A table's wooden top slides 730 mm by hand over its frame, and needs bearing pads between the two. There are ten to a table, 3,000 a year, and one pattern should do for all.

The gap between the frame's top edge and the top's underside is 8 mm. The frame edge is 20 mm wide, with its corners rounded to 1.5 mm.

- Four pads sit on the frame edge and fill the gap. Two of them also guide a 30 mm wide steel strip between their ends.
- Six sit in recesses in the top, 70 x 18 mm with 6.5 mm corners and 0.4 mm deep. They must stay 0.4 mm clear of the frame until a heavy load comes on.

The row of four carries up to 840 N, and a lean on one corner can put nearly all of it on one pad. Sliding must be easy and dry, since grease would stain the wood.

PTFE slides dry on oiled wood with low friction, so it needs no grease. The pad is 8 mm thick: on the frame it fills the gap, and in a 0.4 mm recess it stands 7.6 mm proud and leaves the clearance asked for.

At 16 mm wide it fits the 17 mm flat of the frame edge. It is 60 mm long. The long edges are rounded to 1.5 mm, while the ends stay square to guide the strip.

Two 3.8 mm holes, 24 mm apart, take 3.5 mm screws. The countersinks open to 10 mm, so a 7 mm head sits 1.5 mm below the running face and can't scratch the wood.

What is left of that face is 13 x 60 less two 10 mm circles, or 623 mm². The full 840 N on one pad is 1.3 N/mm².

The pads are sawn from extruded strip, then drilled and countersunk in a jig.

The part in FreeCAD (millimetres):

```python
"""Slide pad."""

import FreeCAD as App
import Part
from FreeCAD import Vector

GAP = 8  # between top and frame
APRON_R = 1.5
SMALL_CLEAR = 3.8
PAD_W = 16
PAD_L = 60
PAD_SCREWS = (-12, 12)
PAD_SINK = 10

pad = Part.makeBox(PAD_W, PAD_L, GAP, Vector(-PAD_W / 2, -PAD_L / 2, 0))
long_edges = [e for e in pad.Edges if abs(e.tangentAt(e.FirstParameter).y) > 0.99]
pad = pad.makeFillet(APRON_R, long_edges)

for y in PAD_SCREWS:
    hole = Part.makeCylinder(SMALL_CLEAR / 2, GAP + 2, Vector(0, y, -1))
    # 90 degree countersink, as deep as its radius
    sink = Part.makeCone(0, PAD_SINK / 2, PAD_SINK / 2, Vector(0, y, GAP - PAD_SINK / 2))
    pad = pad.cut(hole).cut(sink)

result = pad
Part.show(result)
```
